A wrist-worn housing receives one air hose and feeds five tubes. This part joins them. Datum: its centre, on the level of the tubes' axes; x across, y ahead, z up, in mm.

- Tubes and hose have a 4 mm bore and are pushed on by hand. Ahead: x = ±8.5 and ±25.5. Behind: x = ±23.5.
- Air: −70 to +150 kPa; about 38 mL passes in 2 s.
- Housing floor: two cradles at x = ±17, 8.1 wide, with their floor at z = −4.5. End stops 60.25 apart reach up to z = −1.5.
- Housing cover: two ribs, 5 wide, come down to z = 0 at x = ±31.6 and may press on the part.
- A lid, 60 × 8 × 1.6 with a centring tongue under it, 56.6 × 4.6 and 1.5 deep, closes the top for good, up to z = 4.5. It must be airtight.
- 20,000 a year.

Six ports on one chamber suggest a comb. I mould an open trough, 60 × 8 mm, in ABS, which welds well to a lid of the same plastic. Its rim lies at z = 2.9, so the lid ends at 4.5.

The mould parts through the barbs' axes. One slide carries the four pins ahead, another the two behind, and each bore widens outward so that its pin draws. The bores run from about 2.1 to 2.3 mm, ample for 19 mL a second.

The barbs are 8 mm long with a 4.9 mm crest, so a 4 mm tube stretches by over a fifth and grips. Walls and floor are 1.6 mm, which gives the weld a wide rim; 150 kPa stresses the floor by less than 1 MPa.

At each end an ear, 3 mm long and 5 mm wide, lies just under z = 0. It passes over the end stop and meets the cover's rib, so a pull on a tube can't lift the part from its cradles.

The part in CadQuery (millimetres):

```python
"""Distributor. A trough with four barbs ahead and two behind."""

import math
import cadquery as cq

DRAFT = 1
PIN_DRAFT = 0.6
LEAN = math.tan(math.radians(PIN_DRAFT))
AIR_BORE = 2.3
BARB_D, BARB_L = 4.9, 6  # for 4 mm tube
FRONT_PORTS = {"Little": -25.5, "Ring": -8.5, "Middle": 8.5, "Index": 25.5}
REAR_PORT = 23.5
GALLERY = (60, 8, 9)  # the distributor's chamber, outside
GALLERY_WALL = 1.6
EAR = (3, 5, 1.4)  # at each of its ends; the cover bears on these


def turned(points):
    """The solid of a closed profile (radius, y) about the Y axis."""
    return cq.Workplane("XY").polyline(points).close().revolve(360, (0, 0, 0), (0, 1, 0))


def barb_line(start, crest=BARB_D, length=BARB_L):
    """(radius, y) of a barb from its root at y = start; a negative length points back."""
    at = lambda share: start + share * length
    return [(crest / 2 - 0.25, at(0)), (crest / 2 - 0.25, at(0.5)), (crest / 2, at(0.52)), (crest / 2 - 0.45, at(1))]


def rounded(width, height, radius):
    """A rectangle with rounded corners."""
    return cq.Sketch().rect(width, height).vertices().fillet(radius)


PORTS = [(x, 1) for x in FRONT_PORTS.values()] + [(-REAR_PORT, -1), (REAR_PORT, -1)]  # x, front or rear
LID_Z = GALLERY[2] / 2 - GALLERY_WALL


def at_port(shape, x, side):
    """The shape turned to the front or rear and moved to its port."""
    return shape.rotate((0, 0, 0), (0, 0, 1), 90 - 90 * side).translate((x, 0, 0))


def port_bore():
    """(radius, y) of the passage from the distributor's chamber out through a barb."""
    start, end = GALLERY[1] / 2 - GALLERY_WALL - 0.4, GALLERY[1] / 2 + BARB_L + 2
    return [(AIR_BORE / 2 - (end - start) * LEAN, start), (AIR_BORE / 2, end)]


wall = GALLERY[1] / 2
barb = turned([(0, wall - 0.5), (BARB_D / 2 - 0.25, wall - 0.5), *barb_line(wall, length=BARB_L + 2)[1:], (0, wall + BARB_L + 2)])
bore = turned(port_bore() + [(0, y) for _, y in port_bore()[::-1]])

plan = rounded(*GALLERY[:2], 2)
piece = cq.Workplane("XY").placeSketch(plan).extrude(LID_Z, taper=DRAFT)
piece = piece.union(cq.Workplane("XY").placeSketch(plan).extrude(-GALLERY[2] / 2, taper=DRAFT))
ears = cq.Workplane("XY").placeSketch(rounded(GALLERY[0] + 2 * EAR[0], EAR[1], 1)).extrude(-EAR[2], taper=DRAFT)
piece = piece.union(ears)
for x, side in PORTS:
    piece = piece.union(at_port(barb, x, side))

chamber = (
    cq.Workplane("XY", origin=(0, 0, LID_Z))
    .placeSketch(rounded(GALLERY[0] - 2 * GALLERY_WALL, GALLERY[1] - 2 * GALLERY_WALL, 0.8))
    .extrude(-2 * LID_Z, taper=DRAFT)
    .faces("<Z")
    .edges()
    .fillet(0.5)
)
piece = piece.cut(chamber)
for x, side in PORTS:
    piece = piece.cut(at_port(bore, x, side))

result = piece
```
